- Carries a rover's single-board computer above a stack of circuit boards.
- Stands on four hexagon pillars, 5.5 mm across flats, with M3 threads, on a rectangle of 80 × 60 mm. Datum: its middle, x along the 80.
- Computer: 85 × 56 mm, 55 g, with four 2.7 mm holes on 58 × 49 mm. The first pair is 3.5 mm from one short edge. Its sockets stand 1.5 mm past the other short edge and must face −x with their plugs free.
- The computer's underside has bare solder joints.
- Driving shocks; dry, inside a closed box.
- 3 a year.

This is a light plate with two hole patterns, so I cut it by laser from 1.52 mm 5052 sheet. The sheet is soft enough to grip pressed-in standoffs, which saves loose nuts above the boards.

The outline is 90 × 70 mm: 5 mm of metal beyond the centre of each pillar. The pillar holes are 3.2 mm.

The computer's four holes sit 7 mm off centre, at x = −22 and 36. The board then lies over the shelf to within 0.5 mm, and its sockets reach 2 mm past the edge, so plugs go in freely. The nearest standoff is 6.8 mm from a pillar's centre, which leaves about 2 mm beside an M3 screw head.

The 4.2 mm holes take standoffs 8 mm long. They hold the board 6.5 mm above the metal.

CAD program (build123d, mm):

```python
"""Computer shelf."""

from build123d import *

T_THIN = 1.52
BOARD_L = 90
BOARD_W = 70
POWER_W = 100
BOARD_T = 1.6
BOARD_HOLES, POWER_HOLES = ([(x, s * (width / 2 - 5)) for x in (-40, 40) for s in (-1, 1)] for width in (BOARD_W, POWER_W))
COMPUTER_AT, COMPUTER_HOLES = (7, 0), [(x, y) for x in (-29, 29) for y in (-24.5, 24.5)]  # middle and holes of the Raspberry Pi pattern
BELOW = (Align.CENTER, Align.CENTER, Align.MAX)


def level(z, up=1):
    """The plane at height z, facing up or down; its x is the piece's."""
    return Plane((0, 0, z), (1, 0, 0), (0, 0, up))


def holes(spots, d, depth, face):
    with Locations(face), Locations(*spots):
        Cylinder(d / 2, depth, align=BELOW, mode=Mode.SUBTRACT)


shifted = lambda at, spots: [(at[0] + x, at[1] + y) for x, y in spots]
CLINCH_D = 4.2


def bare_board(width=BOARD_W, spots=BOARD_HOLES, thickness=BOARD_T):
    with BuildSketch() as sketch:
        RectangleRounded(BOARD_L, width, 3)
    extrude(sketch.sketch, thickness)
    holes(spots, 3.2, thickness, level(thickness))


with BuildPart() as shelf:
    bare_board(thickness=T_THIN)
    holes(shifted(COMPUTER_AT, COMPUTER_HOLES), CLINCH_D, T_THIN, level(T_THIN))

result = shelf.part
```
